A crawling robot's foot trails on the way forward and must swing straight again by gravity; this is its middle layer, 4 a year. It turns on an M4 screw in a fork 3.2 mm wide, and from that pivot the toe must reach the table 18.8 mm below and 4.5 mm to the rear. An M4 screw with its nut, 2.5 g together, serves as a weight behind the pivot and must be adjustable by hand; when the foot has folded 45° rearward from its working position, in which it stands 2.6° toe-forward of the leg, a fixed corner 5 mm behind the leg's centreline and 15.3 mm above the pivot stops it. Two outer layers are glued to its front part, and the toe pushes with 1.5 N.

A 3 mm plywood layer runs in the 3.2 mm fork with 0.1 mm on each side, and laser cutting gives the whole outline in one pass.

The lower part narrows to a single toe corner. Behind the pivot a tail 10 mm wide carries the weight in a 4.3 mm slot with 7.5 mm of travel. At its outer end the weight sits 17 mm out, and 2.5 g there gives 0.4 N mm. That turns the foot, yet costs the trailing toe only 0.4 / 19 = 0.02 N of drag. The slot leaves 2.8 mm of wood above and below.

The tail's top edge is straight and 7.9 mm above the pivot, so that it meets the fixed corner at 45° of fold. Where the tail joins the toe, an 8 mm radius blends the edge. The front has a small band hook. The pivot is reamed to 4.1 mm with a 0.3 mm lead-in.

CAD program (build123d, mm):

```python
"""Foot core."""

from math import cos, radians, sin
from build123d import *

PLY = 3
M4_CLEAR = 4.3
M4_PIVOT = 4.1
LEAD_IN = 0.3  # on the far side of each pivot
SOCKET = 5.3  # the cheeks' radius round the leg's end
TOE = (4.5, -18.8)
FOOT_FRONT, FOOT_TOP = -9.4, 7.9
HOOK_FRONT, HOOK_TIP, HOOK_MOUTH = -11.8, 2.3, 1.5
HOOK_DEPTH, HOOK_GAP = 2.7, 1.6  # steps in x and y along the notch's 45 degree edges
HOOK_BEVEL, STOP_BEVEL, NICK = 2.6, 1.5, 0.7
TAIL_LENGTH, TAIL_WIDTH = 17, 10
TAIL_ROOT, TAIL_BLEND = 10.5, 8
WEIGHT_SLOT_LENGTH = 7.5  # the weight is set in its outer 2: further in, it meets the leg before the foot has folded


def polar(origin, length, angle):
    return (origin[0] + length * cos(radians(angle)), origin[1] + length * sin(radians(angle)))


def place(point, z=0, angle=0):
    return Location((*point, z), (0, 0, angle))


def behind(point, z, angle=0):
    """The place of a piece that faces the far side."""
    return place(point, z, angle) * Rot(180, 0, 0)


WEIGHT = (TAIL_LENGTH, FOOT_TOP - TAIL_WIDTH / 2)
HEEL = (FOOT_FRONT, TOE[1] + TOE[0] - FOOT_FRONT)


def hook_corners():
    """The front of the foot, from the toe round the unused band hook to its top."""
    root = (FOOT_FRONT + HOOK_DEPTH, HOOK_MOUTH + HOOK_DEPTH)
    return [
        TOE,
        HEEL,
        (FOOT_FRONT, HOOK_MOUTH),
        root,
        (root[0] - HOOK_GAP, root[1] + HOOK_GAP),
        (HOOK_FRONT, HOOK_TIP),
        (HOOK_FRONT, FOOT_TOP - HOOK_BEVEL),
        (HOOK_FRONT + HOOK_BEVEL, FOOT_TOP),
        (-SOCKET - STOP_BEVEL, FOOT_TOP),
    ]


def core_outline():
    nick_x = -SOCKET - STOP_BEVEL + NICK
    underside = FOOT_TOP - TAIL_WIDTH
    with BuildSketch() as outline:
        with BuildLine():
            Polyline(*hook_corners(), (nick_x, FOOT_TOP - NICK), (nick_x + NICK, FOOT_TOP), (TAIL_LENGTH, FOOT_TOP))
            ThreePointArc((TAIL_LENGTH, FOOT_TOP), polar(WEIGHT, TAIL_WIDTH / 2, 0), (TAIL_LENGTH, underside))
            Polyline((TAIL_LENGTH, underside), (TAIL_ROOT, underside), (TOE[0], HEEL[1]), TOE)
        make_face()
        fillet(outline.vertices().sort_by_distance((TAIL_ROOT, underside))[0], TAIL_BLEND)
    return outline.sketch


def pivot_holes(points, diameter):
    """Reamed holes with a lead-in on the far face, in the part that is being built."""
    with Locations(*[behind(point, 0) for point in points]):
        CounterSinkHole(diameter / 2, diameter / 2 + LEAD_IN, counter_sink_angle=90)


outline = core_outline()
with BuildPart() as core:
    with BuildSketch():
        add(outline)
        with Locations(polar(WEIGHT, WEIGHT_SLOT_LENGTH / 2, 180)):
            SlotCenterToCenter(WEIGHT_SLOT_LENGTH, M4_CLEAR, mode=Mode.SUBTRACT)
    extrude(amount=PLY)
    pivot_holes([(0, 0)], M4_PIVOT)

result = core.part
```
